In a prosthetic hand, servo and fingers sit in a split cylinder that the wearer turns; this is its palm-side half. With x from the body's rear face, the body has a 32.4 mm bore, a rib reaching in to 28.3 mm across from x = 74.6 to 77.4, and stops ahead of which the cylinder starts at x = 66.8; they lie 13 to 17 mm off the axis, with ends 125° to each side of the palm direction, and must allow 100° each way. The servo's 12 mm square tube ends at x = 76.5 and thrusts forward with 48 N; its 9 mm rod draws a hub back to x = 77.8, with one arm, 8.7 mm wide and 10.4 mm long, toward the palm. Steel eyes 0.91 mm thick and 5.6 mm across lie on the split at x = 71, 9.6 mm to each side; through them, ST2.2 × 13 tapping screws from the other half clamp the two together and reach 9.2 mm below the axis. A 28 × 2.5 mm O-ring at x = 80.8 brakes the turning. A palm plate, 29 mm across, seats at x = 86.1 with M2 screws 11 mm off the axis, 60° to each side of the palm. The body ends at x = 86.3; ahead of it a seal and, from x = 87.5, a nose ring of 32.2 mm bore sit on the cylinder's rim, which ends at x = 89. Make 60 a year.

The journal must turn smoothly, so the shell is printed in ABS standing on its front end: each layer is then an arc of the journal, 32 mm across in the 32.4 mm bore. A groove 3.1 mm wide takes the body's rib.

The square pocket for the tube ends in a 10 mm hole for the rod. The shoulder between them carries the 48 N on about 60 mm², shared with the other half: 0.8 MPa of bearing pressure. A slot 9.2 mm wide lets the hub's arm come back, and leaves the shoulder only 1.3 mm thick there.

The split face lies 0.15 mm below the axis, so that the clamp screws close on the tube before the halves touch. Shallow recesses seat the steel eyes, and 1.7 mm pilots below them take the screws.

The O-ring's groove is 28.4 mm across at its floor. That leaves 2.0 mm for the 2.5 mm cord, and the squeeze is the brake. A lug 50° wide behind the journal meets the stops after 125 − 25 = 100°. Two 3 mm holes, 5.1 mm deep, take threaded inserts for the palm plate.

The model, in FreeCAD:

```python
"""Lower shell."""

import math
import FreeCAD as App
import Part
from FreeCAD import Vector

SWING, OPEN = 43, 62.5  # proximal links from the hand's axis; open is 90 between one tip and the other two, with all play taken up
SHUT = 18.4
PLAY = 0.25  # between printed pieces that move
PILOT_D = 1.7
JOURNAL_R, JOURNAL_X, GROOVE_R, GROOVE_X, LUG, LUG_L = 16, (66.8, 89), 13.9, (74.6, 77.7), 25, 3.3
BRAKE_X = 80.8
BRAKE_GROOVE = (14.2, 3.3)
TUBE = 12
TUBE_END = 76.5
ROD_D = 9
CLAMP_X = 71
CLAMP_Y = 9.6
CLAMP_GAP = 0.3
CLAMP_PILOT = 10.4
YOKE_T = 0.91
YOKE_EYE = 5.6
PALM_SCREW_R = 11
POST_R = 14.5
POST_X = 86.1
POST_PLAY = 0.2
HUB_REAR = -3.2
HUB_ROOM_D = 11.4
FINGER_ANGLES = (180, 60, 300)
J1_X = 93
J1_R = 7.4
LINK_W = 8.7
GUIDE_AT = (7.1, -3.6)
RAIL = 16
ORIGIN, AXIAL = Vector(0, 0, 0), Vector(1, 0, 0)
PALM_SCREWS = [App.Rotation(AXIAL, a + 60).multVec(Vector(0, 0, PALM_SCREW_R)) for a in FINGER_ANGLES]


def polar(r, angle, at=(0, 0)):
    return at[0] + r * math.cos(math.radians(angle)), at[1] + r * math.sin(math.radians(angle))


def guide_pin(swing):
    """Where a guide pin lies on its rail: x and radius."""
    lever = [polar(GUIDE_AT[1], a + 90, polar(GUIDE_AT[0], a)) for a in (swing, SWING)]
    return J1_X + lever[1][0] + (lever[0][1] - lever[1][1]) / math.tan(math.radians(RAIL)), J1_R + lever[0][1]


def rod_travel(swing):
    return guide_pin(swing)[0] - polar(GUIDE_AT[1], swing + 90, polar(GUIDE_AT[0], swing))[0] - J1_X


STROKE = rod_travel(SHUT), rod_travel(OPEN)
HUB_STOP = J1_X + STROKE[0] + HUB_REAR


def outline(points, y=0):
    """A flat face through the points (x, z)."""
    corners = [Vector(x, y, z) for x, z in points]
    return Part.Face(Part.makePolygon(corners + corners[:1]))


def block(x, y, z, radius=0):
    """A box between two x, two y and two z, its edges along x rounded."""
    box = Part.makeBox(x[1] - x[0], y[1] - y[0], z[1] - z[0], Vector(x[0], y[0], z[0]))
    if radius:
        box = box.makeFillet(radius, [e for e in box.Edges if e.BoundBox.XLength > 1])
    return box


def span(size, middle=0):
    return middle - size / 2, middle + size / 2


def turned(points, angle=360):
    """A revolved solid: (radius, x) points about the hand's axis, from +z on."""
    return outline([(x, r) for r, x in points]).revolve(ORIGIN, AXIAL, angle)


def bore(d, start, end, y=0, z=0):
    """A hole along x, between two x."""
    return Part.makeCylinder(d / 2, end - start, Vector(start, y, z), AXIAL)


def hub_room(start, end, *roof):
    """The way in which the hub runs: a bore for the rod, and a slot under this roof for each finger."""
    width = LINK_W + 2 * PLAY
    slot = outline([(start, 0), *roof, (end, 0)], -width / 2).extrude(Vector(0, width, 0))
    return [bore(HUB_ROOM_D, start, end)] + [slot.rotated(ORIGIN, AXIAL, a) for a in FINGER_ANGLES]


def cylinder():
    (rear, front), stop = JOURNAL_X, HUB_STOP
    x0, x1 = span(BRAKE_GROOVE[1], BRAKE_X)
    shells = turned([(0, rear), (JOURNAL_R - 0.4, rear), (JOURNAL_R, rear + 0.4), (JOURNAL_R, GROOVE_X[0]), (GROOVE_R, GROOVE_X[0]),
                     (GROOVE_R, GROOVE_X[1]), (JOURNAL_R, GROOVE_X[1]), (JOURNAL_R, x0), (BRAKE_GROOVE[0], x0),
                     (BRAKE_GROOVE[0], x1), (JOURNAL_R, x1), (JOURNAL_R, front - 0.4), (JOURNAL_R - 0.4, front), (0, front)])
    rooms = [block((rear, TUBE_END), span(TUBE), span(TUBE), 2), bore(ROD_D + 1, TUBE_END, stop)]
    rooms += hub_room(stop, POST_X, (stop, 10.8), (stop + 3, 10.8), (POST_X, 12.2))
    rooms.append(bore(2 * (POST_R + POST_PLAY), POST_X, front))  # seat of the palm plate's posts
    for z in ((8, 12), (-12, -8)):
        rooms.append(block((rear, GROOVE_X[0] - 2), span(10), z, 1.5))
    eye = YOKE_EYE / 2 + PLAY
    rooms.append(block((rear, CLAMP_X + eye), span(2 * (CLAMP_Y + eye)), (-YOKE_T / 2, YOKE_T / 2 + PLAY)))  # for the yoke's eyes
    for at in PALM_SCREWS:
        rooms.append(bore(3, POST_X - 5.1, POST_X, at.y, at.z))
    for room in rooms:
        shells = shells.cut(room)
    return shells


shell = cylinder().common(block((60, 100), (-20, 20), (-20, -CLAMP_GAP / 2)))
rear = JOURNAL_X[0]
lug = turned([(13.2, rear - LUG_L), (15.5, rear - LUG_L), (15.5, rear), (13.2, rear)], 2 * LUG)
shell = shell.fuse(lug.rotated(ORIGIN, AXIAL, 180 - LUG))
for y in (CLAMP_Y, -CLAMP_Y):
    shell = shell.cut(Part.makeCylinder(PILOT_D / 2, CLAMP_PILOT, Vector(CLAMP_X, y, -CLAMP_PILOT)))

result = shell.removeSplitter()
Part.show(result)
```
